- Underside of a small classroom robot's box; it is taken off to reach the motors. 500 a year.
- Datum: centre of the box, x to the side, y to the rear.
- Walls 3 mm thick, outer faces at x = ±38.5 and y = ±59.5. Their tongues reach 3 mm down into the floor: 16.8 wide at y = −34, 0, 34 on the sides; 15.2 wide at x = ±15.4 on front and rear.
- M3 screws from below meet nuts in the side walls at x = ±37, y = ±47.
- Ball caster below: M3 screws at (±19, 46.5), pushing up with at most 5 N.
- Light sensors look down through the floor: receivers 4 mm across at (±10, −48), emitters 6 mm at (±10, −41), M3 screws at (±18.5, −44.5). No light may leak between them.
- Motor nuts and washers, 7 mm across, dip 0.75 mm below the floor's upper face at x = ±14 to ±16.9, y = −2.9.

The walls' tongues are 3 mm high, so the floor is 3 mm plywood, laser-cut: every feature is a plain outline through the sheet, and no tool has to be paid for.

The floor keeps the box's four corners. The notches for the tongues are 17.2 and 15.6 wide, 0.2 free on each side, so it comes off by hand once unscrewed.

The wall screws stand 1.5 mm from the edge. A 3.2 mm hole there would break out, so each is an open notch with a round end.

Each light sensor gets its own bore, 4.2 or 6.2 mm. That leaves 1.8 mm of wood between receiver and emitter as the screen.

The motor nuts and washers would hold the floor off its seat. Two 6 × 8 mm windows let them dip in; going right through costs nothing extra on the laser, where a pocket would need a second process. The caster's 5 N is small for this sheet, so plain 3.2 mm holes take its screws.

The model, in CadQuery:

```python
"""Floor panel."""

import cadquery as cq

SHEET = 3
BOX_W = 77
BOX_L = 119
END_FINGERS = 5
SIDE_FINGERS = 7
FINGER_PLAY = 0.2
END_FINGER = BOX_W / END_FINGERS
SIDE_FINGER = BOX_L / SIDE_FINGERS
MID_Y = BOX_L / 2
WALL_X = BOX_W / 2 - SHEET
M3_HOLE = 3.2
NUT_H = 2.4
FLOOR_SCREW_Y = 47  # each way from the middle
AXLE_Y = 36
GEARBOX_W = 18.6
MOUNT_AT = 20.6
NUT_RELIEF = (6, 8)  # in the floor, under each gearbox's lower nut and washer
CASTER_Y = 106
CASTER_PITCH = 38
LINE_Y = 15
LINE_HOLE_PITCH = 37
OPTIC_PITCH = (20, 7)  # from pair to pair, from receiver to emitter
OPTIC_HOLES = (4.2, 6.2)  # over the flanges of the 3 mm receiver and the 5 mm emitter
SIDES = (1, -1)  # left, right


def row(count, pitch):
    """Places of a centred row."""
    return [(k - (count - 1) / 2) * pitch for k in range(count)]


def cover_outline():
    """The floor's outline: it owns the box's corners, and has a screw notch in each."""
    return (
        cq.Sketch()
        .rect(BOX_W, BOX_L)
        .rarray(2 * END_FINGER, BOX_L, 2, 2)
        .rect(END_FINGER + FINGER_PLAY, 2 * SHEET, mode="s")
        .reset()
        .rarray(BOX_W, 2 * SIDE_FINGER, 2, 3)
        .rect(2 * SHEET, SIDE_FINGER + FINGER_PLAY, mode="s")
        .reset()
        .rarray(BOX_W, 2 * FLOOR_SCREW_Y, 2, 2)
        .slot(SHEET, M3_HOLE, mode="s")
        .reset()
    )


def optic_bores():
    """One bore for each receiver and emitter, and the light sensors' two screw holes."""
    bores = (
        cq.Workplane("XY")
        .pushPoints([(x, 0) for x in row(2, LINE_HOLE_PITCH)])
        .circle(M3_HOLE / 2)
        .extrude(SHEET)
    )
    for y, diameter in zip(row(2, OPTIC_PITCH[1]), OPTIC_HOLES):
        bores = (
            bores.pushPoints([(x, y) for x in row(2, OPTIC_PITCH[0])])
            .circle(diameter / 2)
            .extrude(SHEET)
        )
    return bores


CASTER_SCREWS = [(x, CASTER_Y) for x in row(2, CASTER_PITCH)]

nut_reliefs = (
    cq.Workplane("XY")
    .pushPoints([(side * (WALL_X - GEARBOX_W - NUT_H / 2), AXLE_Y + MOUNT_AT - MID_Y) for side in SIDES])
    .rect(*NUT_RELIEF)
    .extrude(SHEET)
    .edges("|Z")
    .fillet(1.5)
)

result = (
    cq.Workplane("XY")
    .placeSketch(cover_outline())
    .extrude(SHEET)
    .faces(">Z")
    .workplane(origin=(0, 0, 0))
    .pushPoints([(x, y - MID_Y) for x, y in CASTER_SCREWS])
    .hole(M3_HOLE)
    .cut(optic_bores().translate((0, LINE_Y - MID_Y, 0)))
    .cut(nut_reliefs)
)
```
